A sprung, swivelling drive unit hangs in a vehicle's frame from one removable cross member. Datum: x rearward and y sideways from the swivel axis, z from the floor.

- Frame ledges: undersides at z = 190.8, M8 threads at x = -83, 12 and 107, y = ±197.2. Side plates at y = ±215.2. It goes in from below.
- Guide sleeve: 82 mm body through the member, flange on top, six M6 on a 98 mm circle, the first at 30°.
- On top, screwed from below with M8: posts at (20, ±70) and (-66, ±62); lift block at (85.7, ±20).
- M4 screws: switch brackets at (65, ±59) and (65, ±71), cable clamps at (±75, 0).
- Connectors at (48, 115) and (-48, -115), with M4 screws 22 mm either side in x. Leads drop through, in a space 24 × 56 mm.
- Room: x = -180 to 175, nothing below z = 180.
- Loads: 560 N upward from the spring; 350 N of pull at floor level.
- 30 a year.

Everything that holds the drive unit meets in this piece, so all its holes come from one laser program. It is a channel of 4.76 mm S235, 275 mm long in x, with both edges folded up to z = 218. The flanges point upward because the unit needs the space below.

The 82.4 mm sleeve hole takes the middle out of the floor. Across that section the flanges make it about forty times as stiff as flat plate. 560 N over 394 mm between the bolts gives 55 N m, or 21 MPa.

Pull at floor level tips the sleeve with about 350 N × 0.2 m = 70 N m. The outer bolts on each side are 190 mm apart and take that as roughly 185 N each.

The ends stop 1 mm short of the side plates, so the bridge rises freely between them with the whole unit attached. Two rounded slots pass the leads. Small brackets screw into tapped M4 holes, so they need no nuts on the other face.

CAD program (CadQuery, mm):

```python
"""Drive bridge."""

import math
import cadquery as cq

BOTH = (-1, 1)
FRAME = 4.76
BEND = 5
CLEAR = {3: 3.4, 4: 4.5, 5: 5.5, 6: 6.6, 8: 9}  # ISO 273 medium
RAIL_Y = 220
BAY = RAIL_Y - FRAME  # half of the room between the rails
LOOP_INNER = 62
BRIDGE_X, BRIDGE_Z, BRIDGE_FLANGE_Z, BRIDGE_HALF = (-124, 151), 186, 218, BAY - 1
LEDGE_X = 12
BRIDGE_BOLTS = [(LEDGE_X + k * 95, s * (BAY - 18)) for k in (-1, 0, 1) for s in BOTH]
DRIVE_PLUG_AT = (48, 115)
DRIVE_PLUG_SIZE = (30, 66, 54)
DRIVE_PLUG_SLOT = (24, 56)
SLEEVE_D = 82
SLEEVE_CIRCLE = 98
STOP_POSTS, FRONT_POSTS = [(20, s * 70) for s in BOTH], [(-66, s * 62) for s in BOTH]
LIFT_CRANK_X = 58
LIFT_CRANK_T = 14
LIFT_BLOCK_SECTION = (76.2, 25.4)
LIFT_BLOCK_X = LIFT_CRANK_X + LIFT_CRANK_T + 1
LIFT_FOOT_YS = (-20, 20)
SENSOR_SCREW_XS = (59, 71)
LIFT_FLAG_X = LIFT_CRANK_X + LIFT_CRANK_T / 2
READER_EAR = 7
CLAMP_SCREW = 13


def circle_of(d, count, first=0):
    return [(d / 2 * math.cos(a), d / 2 * math.sin(a)) for a in (math.radians(first + 360 * k / count) for k in range(count))]


SLEEVE_SCREWS = circle_of(SLEEVE_CIRCLE, 6, 30)
DRIVE_PLUG_SCREWS = [(s * DRIVE_PLUG_AT[0] + a * (DRIVE_PLUG_SIZE[0] / 2 + READER_EAR), s * DRIVE_PLUG_AT[1]) for s in BOTH for a in BOTH]
LIFT_FEET = [(LIFT_BLOCK_X + LIFT_BLOCK_SECTION[1] / 2, y) for y in LIFT_FOOT_YS]
SENSOR_SCREWS = [(LIFT_FLAG_X, s * x) for s in BOTH for x in SENSOR_SCREW_XS]
CLAMP_SCREWS = [(s * (LOOP_INNER + CLAMP_SCREW), 0) for s in BOTH]


def trough(inset, r):
    """Block with its two lower long edges rounded, set in from the outer faces of the channel."""
    return (
        cq.Workplane("XY", origin=(BRIDGE_X[0] + inset, 0, BRIDGE_Z + inset))
        .box(
            BRIDGE_X[1] - BRIDGE_X[0] - 2 * inset,
            2 * BRIDGE_HALF,
            BRIDGE_FLANGE_Z - BRIDGE_Z - inset,
            centered=(False, True, False),
        )
        .edges("|Y and <Z")
        .fillet(r)
    )


# a floor with both edges folded up
part = trough(0, BEND + FRAME).cut(trough(FRAME, BEND))

window = cq.Sketch().rect(*DRIVE_PLUG_SLOT).vertices().fillet(7)

result = (
    part.copyWorkplane(cq.Workplane("XY", origin=(0, 0, BRIDGE_FLANGE_Z)))
    .pushPoints([(0, 0)])
    .hole(SLEEVE_D + 0.4)
    .pushPoints(SLEEVE_SCREWS)
    .hole(CLEAR[6])
    .pushPoints(STOP_POSTS + FRONT_POSTS + BRIDGE_BOLTS + LIFT_FEET)
    .hole(CLEAR[8])
    .pushPoints(SENSOR_SCREWS + DRIVE_PLUG_SCREWS + CLAMP_SCREWS)
    .hole(4)
    .pushPoints([(s * DRIVE_PLUG_AT[0], s * DRIVE_PLUG_AT[1]) for s in BOTH])
    .placeSketch(window)
    .cutBlind(-(BRIDGE_FLANGE_Z - BRIDGE_Z + 1))
)
```
